Design the piece that squeezes a cable gland's rubber seal and carries the conduit pipe.

- Datum: the mouth of the gland's barrel; depths run inward.
- Barrel: female M18 x 1.5 to 8.35 mm deep, an 18.2 mm undercut to 9.65 mm, a 45° cone down to 16.5 mm at 10.5 mm, then a smooth 16.5 mm bore.
- Pressed part: a flat ring, 16.2 mm outside and 12 mm inside. Its face lies 8.5 mm deep at first touch and must be pushed to 13.95 mm, where this piece stops on the cone.
- Pipe coupling: female G1/2, ISO 228; at least 8 full turns.
- Cable: up to 11.5 mm, fed from the pipe end; no sharp edges.
- Loads: 12 N·m by spanner (3.3 kN thrust), 400 N sideways at the pipe end, 500 A for one second.
- Room: at most 43 mm outside the barrel at first touch, within a 33 mm circle.
- Quantity: 10,000 a year.

Two male threads with a spanner grip between them suit hexagon bar: the flats come with the stock, and both ends are turned. Brass C360 with nickel carries the earth current.

- Nose: 16 mm across, so it enters the 16.5 mm bore with 0.25 mm a side. It is 3.2 mm long, which puts its face at 13.95 mm when the 45° thread chamfer lands on the cone.
- Conduit thread: 19 mm long, 16.1 mm of it full, or 8.9 turns.
- Hexagon: 22 mm, a spanner size just over the 20.955 mm thread, and 4 mm thick.
- Bore: 12 mm, opening to 15.5 mm and then to 17.1 mm at the pipe end, through 30° cones that lead the cable in.
- Strength: at first touch 33.5 mm stands out of the barrel. There 400 N gives 13.4 N·m, or 46 MPa at the M18 thread root. Full thrust adds at most 36 MPa, and the sum is well under the brass's yield.

CAD program (FreeCAD, mm):

```python
"""Nipple. Presses the seal with its nose, and carries the pipe on its other end.

Z runs inward from the pipe end, at z = 0, to the nose. At first touch the barrel's mouth is at z = 33.5.
"""

from math import cos, radians, sin, tan
import FreeCAD as App
import Part
from FreeCAD import Vector

CONDUIT_D = 20.955
CONDUIT_L = 19
PRESS_D = 18
PRESS_L = 15.8
CONDUIT_RELIEF_D = 18.5
PRESS_RELIEF_D = 15.7
RELIEF_W, RELIEF_CHAMFER, THREAD_CHAMFER = 1.5, 0.4, 1
BORE_D, BORE_CHAMFER = 12, 0.3
CONDUIT_MOUTH_D = 15.5
FLARE = 0.8
CONDUIT_MOUTH_L = 15
LEAD_IN = 30  # degrees to the axis, on every cone that a cable's end meets
NIPPLE_AF, NIPPLE_CORNERS = 22, 23.5
HEX_T, HEX_CHAMFER, UNDER_FLATS = 4, 0.5, 0.2
NIPPLE_FACE_D = NIPPLE_AF - UNDER_FLATS
NOSE_D, NOSE_L = PRESS_D - 2 * THREAD_CHAMFER, 3.2
NOSE_CHAMFER = 0.2
PRESS_Z = CONDUIT_L + HEX_T
NOSE_Z = PRESS_Z + PRESS_L
NIPPLE_L = NOSE_Z + NOSE_L


def ramp(rise):
    """The length of a lead-in cone that rises so much a side."""
    return rise / tan(radians(LEAD_IN))


def rim(part, d, z):
    """The circular edge of diameter d at height z."""
    return [e for e in part.Edges if isinstance(e.Curve, Part.Circle)
            and abs(e.Curve.Radius - d / 2) + abs(e.Curve.Center.z - z) < 0.01]


def turned(points):
    """The solid that an outline of (radius, z) points sweeps around the Z axis."""
    outline = [Vector(0, r, z) for r, z in points]
    face = Part.Face(Part.makePolygon(outline + outline[:1]))
    return face.revolve(Vector(0, 0, 0), Vector(0, 0, 1), 360)


def hexagon(z, flats, corners, face_d, front_chamfer):
    """A spanner hexagon that starts at z, with its corners turned off and chamfered."""
    part = turned([(0, z), (face_d / 2, z), (corners / 2, z + front_chamfer), (corners / 2, z + HEX_T - HEX_CHAMFER),
                   (face_d / 2, z + HEX_T), (0, z + HEX_T)])
    r = flats / 2 / cos(radians(30))
    points = [Vector(r * cos(radians(a)), r * sin(radians(a)), z) for a in range(0, 360, 60)]
    prism = Part.Face(Part.makePolygon(points + points[:1])).extrude(Vector(0, 0, HEX_T))
    return part.common(prism)


def stud(shoulder, d, length, relief_d):
    """A male thread that stands on the plane of a shoulder, with its relief and lead-in chamfer."""
    part = turned([(0, 0), (relief_d / 2, 0), (relief_d / 2, RELIEF_W), (d / 2, RELIEF_W), (d / 2, length), (0, length)])
    part = part.makeChamfer(RELIEF_CHAMFER, rim(part, d, RELIEF_W))
    part = part.makeChamfer(THREAD_CHAMFER, rim(part, d, length))
    return part.transformed(shoulder.toMatrix())


def passage(mouth_d, mouth_l, length):
    """The cable bore that runs in from the plane of an end face, with its wider, flared mouth."""
    cone = ramp((mouth_d - BORE_D) / 2)
    return turned([(0, 0), (mouth_d / 2 + FLARE, 0), (mouth_d / 2, ramp(FLARE)), (mouth_d / 2, mouth_l),
                   (BORE_D / 2, mouth_l + cone), (BORE_D / 2, length), (0, length)])


conduit_shoulder = App.Placement(Vector(0, 0, CONDUIT_L), App.Rotation(Vector(1, 0, 0), 180))
press_shoulder = App.Placement(Vector(0, 0, PRESS_Z), App.Rotation())

nipple = hexagon(CONDUIT_L, NIPPLE_AF, NIPPLE_CORNERS, NIPPLE_FACE_D, HEX_CHAMFER)
nipple = nipple.fuse(stud(conduit_shoulder, CONDUIT_D, CONDUIT_L, CONDUIT_RELIEF_D))
nipple = nipple.fuse(stud(press_shoulder, PRESS_D, PRESS_L, PRESS_RELIEF_D))
nipple = nipple.fuse(Part.makeCylinder(NOSE_D / 2, NOSE_L, Vector(0, 0, NOSE_Z)))
nipple = nipple.cut(passage(CONDUIT_MOUTH_D, CONDUIT_MOUTH_L, NIPPLE_L)).removeSplitter()
nipple = nipple.makeChamfer(NOSE_CHAMFER, rim(nipple, NOSE_D, NIPPLE_L))
nipple = nipple.makeChamfer(BORE_CHAMFER, rim(nipple, BORE_D, NIPPLE_L))

result = nipple
Part.show(result)
```
